Front lower cover of a self-driving floor scrubber, 300 a year. Positions in mm: x from the middle, y back from the bumper's nose, z from the floor.
- Closes the front from the bumper's top (z 79) to behind the upper cover, whose lower edge is at z 310.
- Base plate inside it: z 254 to 264, half width 249.
- Two laser scanners, 58 across, at (±182, 104), up to z 308. They need a free view outward from z 282 to 310.
- Two 20 mm posts pass through at (±234, 146).
- Six ultrasonic pairs at z 230: two 17.8 mm stems 24 apart, at (±85, 33), (±231, 84) and (±263, 209).
- Two lamps with 19.8 mm stems on the corners, z 165.
- The brush deck crosses the right side from about y 229 back. Raised, its plate reaches z 124, and a skirt knob, from y 300 back, z 191.
- The battery isolator's key hangs under the plate at (172, 236) and must be reached from the left.
- The tank begins at y 296; the side covers begin at y 312.
- Splashes, and knocks from trolleys.

At 300 a year a wide, thin shell with no close fits suits thermoforming, so it is 3 mm ABS. The sides spread by about 1.1 degrees toward the open back, and the scanner ledge rises slightly that way, so the sheet leaves its mould.

The shape has two storeys. The lower one follows the bumper's plan and ends in a ledge at z 276 to 281. The upper wall stands further in, behind the scanners, so they look out over the ledge while the inside stays hidden. The ledge starts as low as z 276 because it rises 5.3 mm by y 292: from z 280 it would pass z 282 behind y 128 and stand up to 3.3 mm in the scanners' view. As it is, it ends 0.7 mm below that view, and its underside clears the base plate by 9 mm. Routed windows of 61 by 62 leave at least 1.5 mm round each scanner, and 22 mm holes leave 1 mm round the posts.

An arch in each side rises to z 214. The right one lets the raised deck and its knob through, the left one a hand to the isolator. Above z 268 the cover stops at y 292, 4 mm short of the tank; lower down it runs to y 309, 3 mm short of the side covers. Shallow dents at the corners sink the lamps behind the surface that trolleys hit.

CAD program (FreeCAD, mm):

```python
"""Nose cover."""

import math
import FreeCAD as App
import Part
from FreeCAD import Vector

COVER_WALL = 3
SWEEP = 32  # blends from this length are true curves, shorter ones are broken in narrow lands
SLOT_Z = (282, 310)
SONAR_Z, SONAR_PITCH, SONAR_HOLE, LAMP_Z, LAMP_HOLE = 230, 24, 18, 165, 20
NOSE_PLAN = [(166, 38), (261, 106), (265.5, 340)]
NOSE_TIP, NOSE_FOOT, NOSE_BACK, NOSE_TOP = 28, 80, 309, 332
SLOT_WALL, SLOT_COVE = [(128, 66), (150, 140), (205, 178), (246, 280), (248, 340)], 4  # the cove at the wall's foot
NOSE_ARCH, NOSE_STEP = [(203, 60, 0), (246, 214, 34), (340, 214, 0), (340, 60, 0)], [(292, 350, 0), (292, 268, 5), (340, 268, 0), (340, 350, 0)]
LIDAR_AT = (182, 104)
LIDAR_D = 58
POST_AT = (234, 146)
POST_D = 20


def both(half):
    """A whole outline from its left half."""
    return [*half, *((-p[0], *p[1:]) for p in half[::-1] if p[0])]


def outline(points):
    """A face through corners (point, radius)."""
    corners, ends, edges = [p for p, _ in points], [], []
    for k, (p, radius) in enumerate(points):
        if not radius:
            ends.append((p,))
            continue
        a, b = (corners[k - 1] - p).normalize(), (corners[(k + 1) % len(corners)] - p).normalize()
        half = a.getAngle(b) / 2
        reach = radius / math.tan(half)
        ends.append((p + a * reach, p + (a + b).normalize() * (radius / math.sin(half) - radius), p + b * reach))
    for before, end in zip([ends[-1], *ends], ends):
        edges.append(Part.makeLine(before[-1], end[0]))
        if len(end) > 1:
            edges.append(Part.Arc(*end).toShape())
    return Part.Face(Part.Wire(edges))


def centred(w, h):
    return [(-w / 2, -h / 2), (w / 2, -h / 2), (w / 2, h / 2), (-w / 2, h / 2)]


def slot(w, h, at, start, end):
    """An upright slot, longer along y, drawn out along z."""
    (x, y), r, s = at, w / 2, (h - w) / 2
    a, b = Vector(x + r, y + s, start), Vector(x - r, y + s, start)
    c, d = Vector(x - r, y - s, start), Vector(x + r, y - s, start)
    wire = Part.Wire([
        Part.Arc(a, Vector(x, y + s + r, start), b).toShape(),
        Part.makeLine(b, c),
        Part.Arc(c, Vector(x, y - s - r, start), d).toShape(),
        Part.makeLine(d, a),
    ])
    return Part.Face(wire).extrude(Vector(0, 0, end - start))


def rod(plane, d, start, end, at=(0, 0)):
    """A round bar along a plane's normal."""
    return Part.makeCylinder(d / 2, end - start, plane.multVec(Vector(*at, start)), plane.Rotation.multVec(Vector(0, 0, 1)))


def area_of(points):
    return sum((a.cross(b) for a, b in zip(points, [*points[1:], points[0]])), Vector()) / 2


def inset(points, depth):
    """A flat ring of points, drawn in by depth."""
    points = [Vector(*p) for p in points]
    normal = area_of(points).normalize()
    sides = [normal.cross((p - before).normalize()) for before, p in zip([points[-1], *points], points)]
    return [p + (a + b) * (depth / (1 + a.dot(b))) for p, a, b in zip(points, sides, [*sides[1:], sides[0]])]


def lands(lines, blends):
    """How many lands break each crease: one to three, for a turn of about 25 degrees at each edge. A sweeping blend (0) is one curve."""
    turns = [max(math.degrees((p[k] - p[k - 1]).getAngle(p[(k + 1) % len(p)] - p[k])) for p in lines) for k in range(len(blends))]
    return [0 if blend >= SWEEP else min(max(round(turn / 25) - 1, 1), 3) for turn, blend in zip(turns, blends)]


def blended(points, blends, steps):
    """Each corner replaced by the points of its blend."""
    out = []
    for k, (p, blend, count) in enumerate(zip(points, blends, steps)):
        legs = [(points[n % len(points)] - p, blends[n % len(points)]) for n in (k - 1, k + 1)]
        a, b = (leg * min(blend / leg.Length, 0.94 * blend / (blend + other + 1e-9)) for leg, other in legs)
        shares = [(n / (count + 1), (n + 1) / (count + 1)) for n in range(count + 1)]
        out += [p] if not blend else [p + a * ((1 - s) * (1 - t)) + b * (s * t) for s, t in shares] if count else [p + a, p, p + b]
    return out


def spans(blends, steps):
    """The runs of blended points that make one face each: three along a curve, two across a land or a side."""
    out = [(0,)]
    for blend, count in zip(blends, steps):
        for size in ([2] if not blend else [2] * (count + 1) if count else [3, 2]):
            out.append(tuple(range(out[-1][-1], out[-1][-1] + size)))
    return out[1:]


def edge(points):
    """A line through two points, or a Bezier curve over more."""
    if len(points) == 2:
        return Part.makeLine(*points)
    curve = Part.BezierCurve()
    curve.setPoles(points)
    return curve.toShape()


def patch_face(patch):
    """A face over a grid of poles, a true plane if they lie flat."""
    corners = [*patch[0], *patch[-1][::-1]]
    if len(patch) == 2:
        normal = area_of(corners).normalize()
        if all(abs(normal.dot(p - corners[0])) < 1e-8 for p in corners):
            first, last = patch
            return Part.Face(Part.Wire([edge(first), edge([first[-1], last[-1]]), edge(last[::-1]), edge([last[0], first[0]])]))
    surface = Part.BezierSurface()
    surface.increase(len(patch) - 1, len(patch[0]) - 1)
    for i, row in enumerate(patch):
        for j, p in enumerate(row):
            surface.setPole(i + 1, j + 1, p)
    return surface.toShape()


def skin(sections, around, along, wall=0):
    """A loft through sections of corners, flat at both ends. Creases are blended: around gives the blend at each corner, along
    that at each section. With wall, the same body that much smaller all round (larger, if it is negative)."""
    sections, along = [[Vector(*p) for p in s] for s in sections], list(along)
    if along[0]:
        sections, along = [inset(sections[0], 1.1 * along[0]), *sections], [0, *along]
    if along[-1]:
        sections, along = [*sections, inset(sections[-1], 1.1 * along[-1])], [*along, 0]
    round_steps, long_steps = lands(sections, around), lands(list(zip(*sections)), along)
    net = [list(r) for r in zip(*(blended(c, along, long_steps) for c in zip(*(blended(s, around, round_steps) for s in sections))))]
    middle = [sum(s, Vector()) / len(s) for s in sections]
    way = math.copysign(1, sum((area_of(a) + area_of(b)).dot(q - p) for a, b, p, q in zip(sections, sections[1:], middle, middle[1:])))
    caps, count = {0: area_of(sections[0]).normalize() * -way, len(net) - 1: area_of(sections[-1]).normalize() * way}, len(net[0])

    def moved(i, j):
        p = net[i][j]
        normals = [((net[i][(j + b) % count] - p).cross(net[i + a][j] - p) * (a * b * way)).normalize() for a in (-1, 1) for b in (-1, 1) if 0 <= i + a < len(net)]
        shift = Vector()
        for _ in range(16):
            misses = [wall + n.dot(shift) for n in normals]
            shift = shift - sum((n * m for m, n in zip(misses, normals)), Vector()) * (1.3 / len(normals))
        if i not in caps:
            return p + shift
        run = (net[i - 1 if i else 1][j] - p).normalize()
        run = run if abs(run.dot(caps[i])) > 0.02 else caps[i]
        return p + shift - run * ((wall + caps[i].dot(shift)) / run.dot(caps[i]))

    if wall:
        net = [[moved(i, j) for j in range(count)] for i in range(len(net))]
    faces = []
    for rows in spans(along, long_steps)[:-1]:
        for columns in spans(around, round_steps):
            faces.append(patch_face([[net[i][j % count] for j in columns] for i in rows]))
    for row in (net[0], net[-1]):
        faces.append(Part.Face(Part.Wire([edge([row[j % count] for j in columns]) for columns in spans(around, round_steps)])))
    shell = Part.Compound(faces)
    shell.sewShape()
    solid = Part.makeSolid(shell.Shells[0])
    if solid.Volume < 0:
        solid.reverse()
    if not solid.isValid():
        solid.fix(1e-7, 1e-7, 1e-7)
    return solid


def wall_plane(a, b, share, z, side=1, offset=0):
    """The plane of an upright wall that runs from a to b (x, y) round the robot's left, or its twin on the right."""
    x, y = (p + (q - p) * share for p, q in zip(a, b))
    normal = Vector(side * (b[1] - a[1]), a[0] - b[0], 0).normalize()
    x_dir = Vector(b[0] - a[0], side * (b[1] - a[1]), 0).normalize()
    return App.Placement(Vector(side * x, y, z) + normal * offset, App.Rotation(x_dir, normal.cross(x_dir), normal, "ZXY"))


NOSE_LAMPS = [wall_plane(*NOSE_PLAN[:2], 0.5, LAMP_Z, s, -5) for s in (1, -1)]
NOSE_SONARS = [wall_plane(a, b, share, SONAR_Z, s) for s in (1, -1) for a, b, share in (((0, NOSE_TIP), NOSE_PLAN[0], 0.51), (*NOSE_PLAN[:2], 0.68), (*NOSE_PLAN[1:], 0.44))]


def ledge_z(y):
    """It starts low enough to stay under the scanners' view at its rear end too."""
    return SLOT_Z[0] - 6 + 0.02 * (y - NOSE_TIP)


def nose_body(wall=0):
    plan = both([(0, NOSE_TIP), *NOSE_PLAN])
    lower = skin([[(x, y, 72 - 0.04 * y) for x, y in plan], [(x, y, ledge_z(y)) for x, y in plan]], [45, 7, 9, 0, 0, 9, 7], [0, 5], wall)
    plan = both([*SLOT_WALL[:-1], (SLOT_WALL[-1][0], 336)])
    cove = [[(p.x, p.y, ledge_z(p.y) + SLOT_COVE - out) for p in inset(plan, -out)] for out in (SLOT_COVE + 8, 0)]
    upper = skin([*cove, [(x, y, NOSE_TOP + 10 + 0.04 * y) for x, y in plan]], [14, 20, 20, 8, 0, 0, 8, 20, 20, 14], [0, 3, 0], wall)
    dents = [skin([[p.multVec(Vector(u, v, h)) for u, v in centred(w, high)] for w, high, h in ((146, 98, 14), (54, 32, 0))], [8] * 4, [0, 3], -wall) for p in NOSE_LAMPS]
    return lower.fuse(upper).cut(dents)


def sonar_holes(planes):
    return [rod(p, SONAR_HOLE, -6, 3, (u, 0)) for p in planes for u in (-SONAR_PITCH / 2, SONAR_PITCH / 2)]


NOSE_HOLES = [*sonar_holes(NOSE_SONARS), *(rod(p, LAMP_HOLE, -6, 3) for p in NOSE_LAMPS), *(rod(App.Placement(), POST_D + 2, 274, 288, at) for at in both([POST_AT]))]
LIDAR_WINDOWS = [slot(LIDAR_D + 3, LIDAR_D + 4, at, 270, 290) for at in both([LIDAR_AT])]

nose = nose_body()
nose = nose.cut(nose_body(COVER_WALL))
nose = nose.common(Part.makeBox(600, NOSE_BACK, NOSE_TOP - NOSE_FOOT, Vector(-300, 0, NOSE_FOOT)))
nose = nose.cut([outline([(Vector(-300, y, z), radius) for y, z, radius in notch]).extrude(Vector(600, 0, 0)) for notch in (NOSE_ARCH, NOSE_STEP)])
nose = nose.cut([*NOSE_HOLES, *LIDAR_WINDOWS])

result = nose.removeSplitter()
Part.show(result)
```
